In a benchtop chiller, liquid refrigerant leaves the condenser at its lowest tube and must reach a filter drier at the cabinet's side. Datum: the centre of that tube's mouth, with x towards the rear and y out towards the cabinet's side.

- Condenser tube: bore 8.1 mm, facing along +y; enter it by 8 mm.
- Drier: mouth at x 94, y 21.9 mm, at the same height, facing the front along -x. Its socket is 8.1 mm in bore and 10 mm deep; enter it by 8 mm.
- The fan shroud's edge reaches out to y 10 mm near x 40. The side panel is at y 36.7 mm.
- Pressure: up to 30 bar of R404A.
- Condenser and drier are both held to the cabinet and do not move against each other.
- Quantity: 2,500 a year.

Both mouths lie at one height and face at right angles, so a single bend in one plane connects them. Nothing at either end moves, so the line needs no loop to flex.

It is 8 x 0.7 mm copper tube, bent at 16 mm, or two diameters. In the 8.1 mm sockets it has 0.05 mm all round for silver brazing.

The short leg has 13.9 mm of straight tube: 8 mm in the condenser's tube and 5.9 mm outside, so the curve starts clear of the joint. The long leg runs straight for 86 mm, the last 8 mm of it in the drier. It passes the shroud's edge with 7.9 mm to spare and the side panel with 10.8 mm.

Pressure hardly loads it: 3 MPa x 6.6 mm / (2 x 0.7 mm) = 14 MPa.

CAD program (CadQuery, mm):

```python
"""Liquid line, in the cabinet's coordinates.

x runs to the front here, against the brief's x; y is the same way.
The brief's datum, the mouth of the condenser's tube, is at (392, 104.1, 65).
"""

import cadquery as cq

LINE_TUBE = (8, 0.7, 16)
SOCKET = 8
CONDENSER_X = 408
CONDENSER_Z = 145
FIN_T = 0.2
FIN_PITCH = 3.2
FINS = 61
TUBE_PITCH = 32
FIN_STACK = (FINS - 1) * FIN_PITCH + FIN_T
CONDENSER_HALF = FIN_STACK / 2
TUBE_XS = [CONDENSER_X + s * TUBE_PITCH / 2 for s in (-1, 1)]
TUBE_ZS = [CONDENSER_Z + (k - 2.5) * TUBE_PITCH for k in range(6)]
LINE_Y = 126
DRIER_X = 198
DRIER_L = 100

d, wall, radius = LINE_TUBE
x, z = TUBE_XS[0], TUBE_ZS[0]

liquid_path = (
    cq.Workplane("XY", origin=(0, 0, z))
    .moveTo(x, CONDENSER_HALF)
    .lineTo(x, LINE_Y - radius)
    .tangentArcPoint((-radius, radius))
    .lineTo(DRIER_X + DRIER_L - SOCKET, LINE_Y)
)

result = (
    cq.Workplane("XZ", origin=(x, CONDENSER_HALF, z))
    .circle(d / 2)
    .circle(d / 2 - wall)
    .sweep(liquid_path)
)
```
